A magnet ring tells our joint its output angle. It has to ride on the rear of the output's centre tube, at a set distance from a sensor chip, and come off again for service.

Take the tube's shoulder, 12 mm across, as zero. Behind it the tube is 11 mm plain for 1.8 mm, then relieved, then threaded M11 x 0.5 from 2.7 to 5.4, and 10 mm beyond. The magnet ring is 15 x 29 x 2 and its front face belongs at 2.8 mm.

The drive board surrounds the shoulder with a 14 mm hole and ends at 1.4 mm. A sensor chip stands 1 mm high on it, centred at 11.2 mm radius. The rear cap's floor is at 5.7 mm, so any tool must reach in along the tube before the cap goes on.

Speed is 35 rpm, the space is dry, and the load is only the ring's weight. Plan for 300 a year.

The sensor gap is only 0.4 mm, so the ring's seat must stand true to the tube's shoulder. Front face, bore, thread and the ring's seat behind the flange are turned in one chucking before parting off, from bare 6061-T6, which is enough in a dry space.

The hub screws up to the shoulder, and that alone sets its axial place. A plain bore of 11.04 mm ahead of the thread centres it, since a thread would not. The bore's front edge has a 0.25 mm x 45° chamfer, which clears a usual 0.2 mm radius in the tube's corner. A sharp edge would ride on that radius and hold the hub about 0.11 mm off, which opens the sensor gap to 0.51 mm. A flat 0.23 mm wide still bears on the shoulder.

The front is 13 mm across and reaches into the board's 14 mm hole with 0.5 mm to spare. Behind the board, a 16 mm flange, 0.9 thick, gives the magnet ring its stop at 2.8 mm. The ring is bonded on a 14.95 mm seat and comes off together with the hub.

Total length is 5.4 mm, which leaves 0.3 mm to the cap. With no room for a hexagon, a slot 1.5 wide and 0.6 deep across the rear end takes a tubular driver slipped over the tube.

CAD program (CadQuery, mm):

```python
"""Encoder hub. Carries the output's magnet ring. It screws up to the tube's shoulder, and comes off with the ring."""

import cadquery as cq

SLIP = 0.04
BOND = 0.05
EDGE, LEAD = 0.2, 0.3  # broken edge, lead-in chamfer
DISC_T = 5
DISC_GAP = 0.5
HOUSING_L = 47.5
BAND_L = 5
SPIGOT_L = 9.5
END_GAP = 0.2
MAGNET_RING = (15, 29, 2)
SENSOR_ROOM = 1.4
TAIL_M, TAIL_PILOT_L, TAIL_RELIEF = 11, 1.8, 0.9  # the tube's seat for the encoder hub
CORNER_EDGE = 0.25  # chamfer that clears a 0.2 mm radius in the tube's corner
ENCODER_NOSE_D, ENCODER_FLANGE, ENCODER_SLOT = 13, (16, 0.9), (1.5, 0.6)  # flange across and thick, driver's slot wide and deep
DRIVE_T = 1.6
LAND_H = 0.8
HOUSING_X = DISC_T + DISC_GAP
SEAM_X = HOUSING_X + HOUSING_L
RING_X, RING_L = SEAM_X - SPIGOT_L, 2 * SPIGOT_L + BAND_L
DRIVE_X = RING_X + RING_L + LAND_H
OUTPUT_MAGNET_X = DRIVE_X + DRIVE_T + SENSOR_ROOM
ENCODER_HUB_X = DRIVE_X + END_GAP
ENCODER_SEAT_Z = OUTPUT_MAGNET_X - ENCODER_HUB_X
ENCODER_FLANGE_Z, ENCODER_THREAD_Z = ENCODER_SEAT_Z - ENCODER_FLANGE[1], TAIL_PILOT_L + TAIL_RELIEF
ENCODER_HUB_L, MAGNET_SEAT_D = ENCODER_SEAT_Z + MAGNET_RING[2] + ENCODER_SLOT[1], MAGNET_RING[0] - BOND

nose_r, flange_r, seat_r = ENCODER_NOSE_D / 2, ENCODER_FLANGE[0] / 2, MAGNET_SEAT_D / 2
pilot_r, thread_r = (TAIL_M + SLIP) / 2, TAIL_M / 2

ENCODER_HUB = [
    # outside, from the nose up
    (nose_r - EDGE, 0),
    (nose_r, EDGE),
    (nose_r, ENCODER_FLANGE_Z),
    (flange_r - EDGE, ENCODER_FLANGE_Z),
    (flange_r, ENCODER_FLANGE_Z + EDGE),
    (flange_r, ENCODER_SEAT_Z),
    (seat_r, ENCODER_SEAT_Z),
    (seat_r, ENCODER_HUB_L - LEAD),
    (seat_r - LEAD, ENCODER_HUB_L),
    # inside, back down through the thread and the pilot
    (thread_r, ENCODER_HUB_L),
    (thread_r, ENCODER_THREAD_Z),
    (pilot_r, ENCODER_THREAD_Z - LEAD),
    (pilot_r, CORNER_EDGE),
    (pilot_r + CORNER_EDGE, 0),
]

hub = cq.Workplane("XZ").polyline(ENCODER_HUB).close().revolve(360, (0, 0), (0, 1))

# slot for a tubular driver
slot = (
    cq.Workplane("XY", origin=(0, 0, ENCODER_HUB_L))
    .box(ENCODER_FLANGE[0], *ENCODER_SLOT, centered=(True, True, False))
    .translate((0, 0, -ENCODER_SLOT[1]))
)

result = hub.cut(slot)
```
